This plate is the floor of a quadcopter's body and joins four arms and two legs; 200 are needed a year. From its centre, each arm on the 45° diagonals rests on two clamps, 53 mm wide and 6 mm along the arm, at 101.5 and 147.5 mm, each with a 2 mm locating pin on the diagonal and two M3 screws, 23 mm either side of it, driven from above; each leg hangs from four M3 screws, at 0, 90, 180 and 270° on a 40 mm circle about X 0, Y ±79, and M3 posts stand at X ±52, Y ±52. A hard landing pushes up with 294 N on one leg's foot, 128.5 mm outboard of its circle's centre, while a battery is strapped underneath with 30 mm webbing and the whole must stay light.

The leg decides the thickness: 294 N x 128.5 mm = 38 N m goes into the plate beside one flange. I choose twill carbon sheet, 500 MPa in bending, 3 mm thick. Shared by the 100 mm between the strap slots, the moment gives 6 x 38 000 / (100 x 3²) = 253 MPa; if only the flange's own 50 mm took it, 507 MPa, just over the limit. The truth lies between, so the first plate must carry 294 N on one leg's foot, unharmed, before the rest are cut. A 2 mm plate would see 2.25 times the stress, at least 570 MPa, and is out.

It is routed in one setting. The outline is 256 mm across, with a cut corner 152 mm out on each diagonal, just beyond the outer clamp's face at 150.5 mm. The sixteen clamp screws get 4.2 mm holes for pressed-in nuts, so nobody has to hold a nut below. Pin holes are 2.3 mm, and leg and post holes 3.4 mm.

Windows between each arm's clamps and at the middle take out weight where no screw bears. Eight 40 x 3.5 mm slots, in pairs, take the webbing. Smaller slots near the edges take cable ties.

The model, in CadQuery:

```python
"""Bottom plate."""

import math

import cadquery as cq

ARM_ANGLES = (45, 135, 225, 315)
LEG_ANGLES = (0, 180)
ROOT_CLAMPS = (101.5, 147.5)         # from the centre, along an arm
LEG_ROOT = 79                        # centre to where a strut's axis meets the bottom plate
M3_CLEAR = 3.4
PRESS_NUT_HOLE = 4.2                 # for the broaching nut KFS2-M3
PIN_CLEAR = 2.3
CLAMP_SCREW_PITCH = 46
BOTTOM_T = 3                         # the bottom plate takes the legs' bending
HUB_SIDE = [(26.5, 117.5), (32, 111.5), (38, 111.5), (86.5, 128.5)]
EDGE_R = 2                           # corners of outlines
SLOT_W, TIE_SLOT_L = 3.5, 16
TIE_SLOT_AT = (54, 108)
HATCH_SCREW_PITCH = 104
ARM_WINDOW = [(114, 22), (137, 14)]  # along the arm, half width
WINDOW_R = 3
LEAD_SLOT, LEAD_SLOT_Y = (56, 14), 18
SIDE_WINDOW, SIDE_WINDOW_X = (15, 46), 54.5
STRAP_SLOT_L, STRAP_SLOT_X, STRAP_SLOT_YS = 40, 70, (31, 39)
SPARE_HOLE_AT = (20, 99)             # beside each leg
FLANGE_PCD = 40                      # four screws


def turned(points, angles):
    """The points repeated about the centre."""
    turns = [(math.cos(math.radians(a)), math.sin(math.radians(a))) for a in angles]
    return [(x * c - y * s, x * s + y * c) for c, s in turns for x, y in points]


def mirrored(x, y):
    """A point in all four quarters."""
    return [(x, y), (-x, y), (-x, -y), (x, -y)]


def four_sided(side):
    """The corners of an outline whose four sides are alike and symmetric."""
    return turned(side[::-1] + [(-x, y) for x, y in side], (0, 90, 180, 270))


ROOT_SCREWS = turned([(r, s * CLAMP_SCREW_PITCH / 2) for r in ROOT_CLAMPS for s in (-1, 1)], ARM_ANGLES)
ROOT_PINS = turned([(r, 0) for r in ROOT_CLAMPS], ARM_ANGLES)
HATCH_SCREWS = mirrored(HATCH_SCREW_PITCH / 2, HATCH_SCREW_PITCH / 2)
FLANGE_SCREWS = turned([(FLANGE_PCD / 2, 0)], (0, 90, 180, 270))
SOCKET_SCREWS = turned([(x, y - LEG_ROOT) for x, y in FLANGE_SCREWS], LEG_ANGLES)

# a square with a cut corner at each arm, hollow sides and tie slots
plate = (
    cq.Workplane("XY")
    .polyline(four_sided(HUB_SIDE)).close()
    .extrude(BOTTOM_T)
    .edges("|Z").fillet(EDGE_R)
    .rarray(TIE_SLOT_AT[0], 2 * TIE_SLOT_AT[1], 3, 2)
    .slot2D(TIE_SLOT_L, SLOT_W)
    .cutBlind(BOTTOM_T)
    .rarray(2 * TIE_SLOT_AT[1], TIE_SLOT_AT[0], 2, 3)
    .slot2D(TIE_SLOT_L, SLOT_W, 90)
    .cutBlind(BOTTOM_T)
)

# one under each arm, between its clamps
arm_window = (
    cq.Workplane("XY")
    .polyline([(r, -s) for r, s in ARM_WINDOW] + ARM_WINDOW[::-1]).close()
    .extrude(BOTTOM_T)
    .edges("|Z").fillet(WINDOW_R)
)
for angle in ARM_ANGLES:
    plate = plate.cut(arm_window.rotate((0, 0, 0), (0, 0, 1), angle))

side_windows = (
    cq.Workplane("XY")
    .pushPoints([(-SIDE_WINDOW_X, 0), (SIDE_WINDOW_X, 0)])
    .rect(*SIDE_WINDOW)
    .extrude(BOTTOM_T)
    .edges("|Z").fillet(WINDOW_R)
)
plate = (
    plate.cut(side_windows)
    .pushPoints([(0, -LEAD_SLOT_Y), (0, LEAD_SLOT_Y)])
    .slot2D(*LEAD_SLOT)
    .cutBlind(BOTTOM_T)
    .pushPoints([p for y in STRAP_SLOT_YS for p in mirrored(STRAP_SLOT_X, y)])
    .slot2D(STRAP_SLOT_L, SLOT_W)
    .cutBlind(BOTTOM_T)
)

result = (
    plate.faces(">Z").workplane(origin=(0, 0, 0))
    .pushPoints(SOCKET_SCREWS + HATCH_SCREWS + mirrored(*SPARE_HOLE_AT))
    .hole(M3_CLEAR)
    .pushPoints(ROOT_SCREWS)
    .hole(PRESS_NUT_HOLE)
    .pushPoints(ROOT_PINS)
    .hole(PIN_CLEAR)
)
```
